- Drives the hollow input of a strain wave reducer on a robot's roll axis, and closes its grease room toward the cables.
- Datum: the end face of the reducer's input tube, which is 33 mm outside and 21 mm inside, with four M3 threads on a 27 mm circle.
- The mating pinion has module 1 and 44 teeth, 55 mm off axis. Its teeth lie from 2 mm before the datum to 8 mm past it.
- A lip seal for a 40 mm shaft sits from 15 to 22 mm past the datum.
- A 20 mm cable tube runs through the middle and turns at another speed.
- Room: a 70 mm bore, from the reducer's fixed case, which ends 3 mm before the datum, as far as 10 mm past the datum.
- Peak torque 1.3 N·m, at up to 3,200 rpm, in grease.
- 40 a year.

The centre distance gives 2 × 55 − 44 = 66 teeth. That makes 68 mm over the tips, 1 mm clear of the bore all round.

Tooth force is only 1.3/0.033 = 39 N. The seal decides the material: its lip rubs at 6.7 m/s and needs a hard track. 42CrMo4 can be hardened there by induction and ground, while the rest stays soft enough to hob and drill. So one piece is both wheel and seal sleeve.

A 33.02 mm recess, 2 mm deep, centres the wheel on the input tube. Behind it a 5 mm web takes the four M3 screws. Their heads sit inside the hub's 34 mm bore, which leaves a 3 mm wall under the seal track. The web's own bore is 21 mm, so the cable tube turns freely.

The hub ends 21 mm past the datum, in a taper from 40 to 38 mm that leads the lip on. Teeth are thinned by 0.05 mm for play.

The part in CadQuery (millimetres):

```python
"""Roll wheel. The datum, the end face of the input tube, lies at z = 37, and z runs on toward the seal."""

import math
import cadquery as cq

SLIP = 0.04


def polar(radius, angle):
    return radius * math.cos(math.radians(angle)), radius * math.sin(math.radians(angle))


WAVE_20_HOLLOW = 21
WAVE_FLANGE = 28
HOLLOW_INPUT, INPUT_END = 33, 37
J4_MODULE = 1
J4_WHEEL = 66
J4_BACKLASH = 0.05
SEALS = {"Tail seal": (40, 52, 7)}
ELBOW_REAR = -82
J4_FACE = ELBOW_REAR + WAVE_FLANGE
GEAR_PLATE_X = ELBOW_REAR - 34
TAIL_SEAL = GEAR_PLATE_X + 3
WHEEL_TEETH = (INPUT_END - 2, INPUT_END + 8)
WHEEL_END = J4_FACE - TAIL_SEAL - 1
SCREW_CIRCLE, SCREW_CLEARANCE, SCREW_LEVEL = 27, 3.4, INPUT_END + 5
EDGE = 0.3


def flank(module, teeth, backlash):
    """A 20 degree involute flank from root to tip: radius, and angle from the middle of the tooth."""
    pitch = module * teeth / 2
    base, root = pitch * math.cos(math.radians(20)), pitch - 1.25 * module
    involute = lambda r: math.tan(math.acos(min(base / r, 1))) - math.acos(min(base / r, 1))
    radii = [root + 2.25 * module * f for f in (0, 0.18, 0.36, 0.68, 1)]
    return [(r, math.degrees((math.pi * module / 2 - backlash) / (2 * pitch) + involute(pitch) - involute(r))) for r in radii]


def toothed(plane, side, teeth):
    """The outline of a gear from one flank."""
    for k in range(teeth):
        middle = 360 * k / teeth
        up = [polar(r, middle - a) for r, a in side]
        down = [polar(r, middle + a) for r, a in reversed(side)]
        plane = plane.lineTo(*up[0]) if k else plane.moveTo(*up[0])
        plane = (
            plane.threePointArc(up[1], up[2])
            .threePointArc(up[3], up[4])
            .lineTo(*down[0])
            .threePointArc(down[1], down[2])
            .threePointArc(down[3], down[4])
        )
    return plane.close()


gear = toothed(
    cq.Workplane("XY", origin=(0, 0, WHEEL_TEETH[0] - 1)),
    flank(J4_MODULE, J4_WHEEL, J4_BACKLASH),
    J4_WHEEL,
).extrude(WHEEL_END - WHEEL_TEETH[0] + 2)

# The closed half section of the blank, with a lead-in chamfer on each square outer corner
bottom, top = WHEEL_TEETH
tip = J4_MODULE * (J4_WHEEL + 2) / 2
seat = SEALS["Tail seal"][0] / 2
spigot = (HOLLOW_INPUT + SLIP / 2) / 2
hollow = WAVE_20_HOLLOW / 2
bore = 34 / 2
blank = (
    cq.Workplane("XZ")
    .polyline([
        (spigot + EDGE, bottom),
        (tip - EDGE, bottom),
        (tip, bottom + EDGE),
        (tip, top - EDGE),
        (tip - EDGE, top),
        (seat, top),
        (seat, WHEEL_END - 3),
        (seat - 1, WHEEL_END),
        (bore + EDGE, WHEEL_END),
        (bore, WHEEL_END - EDGE),
        (bore, SCREW_LEVEL),
        (hollow + EDGE, SCREW_LEVEL),
        (hollow, SCREW_LEVEL - EDGE),
        (hollow, INPUT_END + EDGE),
        (hollow + EDGE, INPUT_END),
        (spigot, INPUT_END),
        (spigot, bottom + EDGE),
    ])
    .close()
    .revolve(360, (0, 0, 0), (0, 1, 0))
)

wheel_screws = (
    cq.Workplane("XY", origin=(0, 0, SCREW_LEVEL))
    .polarArray(SCREW_CIRCLE / 2, 0, 360, 4)
    .circle(SCREW_CLEARANCE / 2)
    .extrude(-5)
)

result = gear.intersect(blank).cut(wheel_screws)
```
